This panel is the floor of a bathroom drawer that must slide past a fixed drain trap. It carries 25 kg.

The drawer is 610 mm wide and 300 mm deep inside. Its front, sides and rear walls have grooves 6.5 mm deep; their width follows the panel, up to 10 mm. Take the middle of the rear walls' inner face as datum. The rear walls leave a 130 mm gap there.

The trap passes down through the panel's level. Its cup is 66 mm across, centred 86 mm forward of the datum with the drawer shut, and a 46 mm collar leads back to the wall. Keep at least 10 mm clear while the drawer travels 350 mm forward. A plastic guard stands on the panel round the trap and is screwed to both rear walls. It has three posts for 4 mm screws from below: 77 mm left and right, 75 forward; and in the middle, 152 forward.

Damp air, occasional drips. 10,000 a year.

Stiffness and the trap decide this panel. As a strip spanning 300 mm front to back, an uncut 8 mm MDF panel sags about 1.3 mm under 25 kg, taking 2,500 N/mm². At 3 mm it would sag about 25 mm. So it is 8 mm moisture-resistant MDF, melamine-faced on both sides, 622 × 312 mm, with 6 mm in each groove and 0.5 mm of play.

The recess is as wide as the gap between the rear walls, 130 mm, and ends in a half circle 140 mm forward of them. That leaves 21 mm in front of the trap's cup and 32 mm beside it. The round end has no corner for a crack to start from, and a router cuts it easily.

The cut edge has no groove to rest in. Three 4.5 mm holes, 12 mm outside the recess, let screws hang it from the guard's posts. I estimate 2.5 mm of sag with the recess, still to be tested.

The recess cuts through the melamine facing. Left bare, its some 370 mm of MDF edge under the trap would soak up drips and swell. So that whole edge gets two coats of waterproof varnish, which dry before the guard is screwed on. They are too thin to matter to the gaps round the trap.

The model, in OpenSCAD:

```openscad
/*
Upper drawer bottom.

y = 0 is its rear edge, 6 mm behind the rear walls' inner face; forward is -y, and z = 0 is the underside.
*/

$fn = 96;

T = 16;
CABINET_W = 700;
INNER_W = CABINET_W - 2 * T;
IN_GROOVE = 6;
SCREW_CLEAR = 4.5;
RUNNER_L = 350;
RUNNER_GAP = 13;  // the runner takes 12.7 to 13.5
BOX_W = INNER_W - 2 * RUNNER_GAP;
BOX_D = RUNNER_L;
BOX_BACK_INSET = 34;  // leaves 108 mm to the wall for the angle valves
BOX_INNER_W = BOX_W - 2 * T;
FLOOR_T = 8;
FLOOR_W = BOX_INNER_W + 2 * IN_GROOVE;
FLOOR_D = BOX_D - BOX_BACK_INSET - T + 2 * IN_GROOVE;
RECESS_W = 130;  // round the trap, from the backs' inner face
RECESS_L = 140;
POST_OFF = 12;
POST_R = RECESS_W / 2 + POST_OFF;
POST_Y = RECESS_W / 2 - RECESS_L;
POSTS = [[POST_R, POST_Y], [0, POST_Y - POST_R], [-POST_R, POST_Y]];

module recess() {
    hull()
        for (y = [POST_Y, -POST_Y])
            translate([0, y])
                circle(d = RECESS_W, $fn = 256);
}

module bottom() {
    linear_extrude(FLOOR_T)
        difference() {
            translate([-FLOOR_W / 2, -FLOOR_D])
                square([FLOOR_W, FLOOR_D]);
            translate([0, -IN_GROOVE]) {
                recess();  // its whole cut edge gets two coats of waterproof varnish
                for (p = POSTS)
                    translate(p)
                        circle(d = SCREW_CLEAR);
            }
        }
}

bottom();
```
